We need the soft outside of the carrying handle on an electric unicycle, formed round a metal core. Datum: the centre of the core's arc, x forward, y up, handle folded.

- Core: a curved bar on a 248 mm radius, 18 mm deep and 12 mm thick, from 18° behind the top to 35° ahead, ends included. Each flat side has four pockets, 11 mm wide and 4.5 deep. A 7 mm tang leaves the bar downward at its rear end.
- Body: the folded handle lies between two edges on a 226.5 mm radius about x -8, y 24. They are 36 mm apart at the top and 28 mm apart near the handle's front end. It may stand proud of them.

A bare or gloved hand lifts 140 N by it and must feel no edge. Rain, sun and -10 to 45 °C. Yearly need: 50,000.

A hand carrying 14 kg wants a full, rounded section, but the slot below closes to 28 mm toward the front. The section is therefore a keel: about 33 mm at its widest, 12 mm under the top, and narrowing to a rounded bottom 27 mm down. At the top of the body its widest part clears the edges by 1.5 mm or more.

I pour integral-skin polyurethane foam round the core in a closed mould. The skin sheds water and the inside stays soft. The foam fills the eight pockets and locks there, so the grip cannot slide along the bar.

The cover is 5 mm thick above the core and 4 mm below it, where the fingers pull, with about 10 mm at each side. It runs from 20.2° behind the top to 36.3° ahead, past both ends of the bar. The end edges are rounded at 3 mm.

The model, in CadQuery:

```python
"""Handle grip. Origin: the pivot in the tang's eye, at x -90, y 221 from the centre of the core's arc; x forward, y up."""

import math
import cadquery as cq

PIVOT, PIVOT_LEAN = (-82, 177), 22.5
HANDLE_CENTRE, HANDLE_R, HANDLE_FROM, HANDLE_TO = (8, -44), 262, -20.2, 36.3
HANDLE_SECTION = [(0, 0), (-2.4, 10), (-10, 16), (-18, 14.6), (-24.8, 9), (-27, 0)]  # depth, half width
CORE_R, CORE_HALF, TANG_HALF = 248, 6, 3.5
BRACKET_FLOOR = -29

CENTRE = (HANDLE_CENTRE[0] - PIVOT[0], HANDLE_CENTRE[1] - PIVOT[1])  # of the handle's arc, about the pivot


def clock(radius, angle, centre=(0, 0)):
    """The point at an angle clockwise from the top."""
    return centre[0] + radius * math.sin(math.radians(angle)), centre[1] + radius * math.cos(math.radians(angle))


def handle_slot(start, end, half, z):
    """The outline of a round-ended strip along the core's middle line, at a height; about the pivot."""
    middle = (start + end) / 2
    inner, outer = CORE_R - half, CORE_R + half
    return (
        cq.Workplane("XY", origin=(*CENTRE, z))
        .moveTo(*clock(outer, start))
        .threePointArc(clock(outer, middle), clock(outer, end))
        .threePointArc(clock(half, end + 90, clock(CORE_R, end)), clock(inner, end))
        .threePointArc(clock(inner, middle), clock(inner, start))
        .threePointArc(clock(half, start - 90, clock(CORE_R, start)), clock(outer, start))
        .close()
        .val()
    )


def stacked(*outlines):
    """A solid through outlines at heights."""
    return cq.Workplane(obj=cq.Solid.makeLoft(list(outlines), True))


def make_tang():
    """The core's end, with a toe that stands on the bracket's floor when folded."""
    corners = [(-4.5, 7), (8, 10.5), (24, 13), (24, BRACKET_FLOOR), (14, BRACKET_FLOOR), (0, -19)]
    return (
        cq.Workplane("XY")
        .polyline(corners)
        .close()
        .extrude(TANG_HALF, taper=2)
        .mirror("XY", union=True)
        .rotate((0, 0, 0), (0, 0, 1), PIVOT_LEAN)
    )


def make_handle_core():
    first, last = HANDLE_FROM + 4, HANDLE_TO - 3.5
    step = (last - first) / 4
    core = stacked(*[handle_slot(first, last, half, z) for half, z in ((8.7, -CORE_HALF), (9, 0), (8.7, CORE_HALF))])
    core = core.union(make_tang())
    # land for the gate, under the grip
    core = core.union(cq.Workplane("XY").box(10, 1.6, 2.8).translate((CENTRE[0], CENTRE[1] + CORE_R + 8.6, 0)))
    for k in range(4):  # pockets, which key the grip
        start, end = first + k * step + (1.6 if k else 0), first + (k + 1) * step - (1.6 if k < 3 else 0)
        for way in (1, -1):
            core = core.cut(stacked(handle_slot(start, end, 5.5, way * 1.5), handle_slot(start, end, 5.9, way * 7)))
    return core


def grip_body():
    points = HANDLE_SECTION + [(d, -w) for d, w in HANDLE_SECTION[-2:0:-1]]
    ways = [
        (cq.Vector(*b) - cq.Vector(*a)).normalized()
        for a, b in zip(points[-1:] + points[:-1], points[1:] + points[:1])
    ]
    return (
        cq.Workplane("XZ", origin=(HANDLE_R, 0, 0))
        .spline(points, tangents=ways, periodic=True, scale=False, makeWire=True)
        .revolve(HANDLE_TO - HANDLE_FROM, (-HANDLE_R, 0), (-HANDLE_R, 1))
        .rotate((0, 0, 0), (0, 0, 1), 90 - HANDLE_TO)
        .translate((*CENTRE, 0))
        .faces("%PLANE")
        .edges()
        .fillet(3)
    )


result = grip_body().cut(make_handle_core())
```
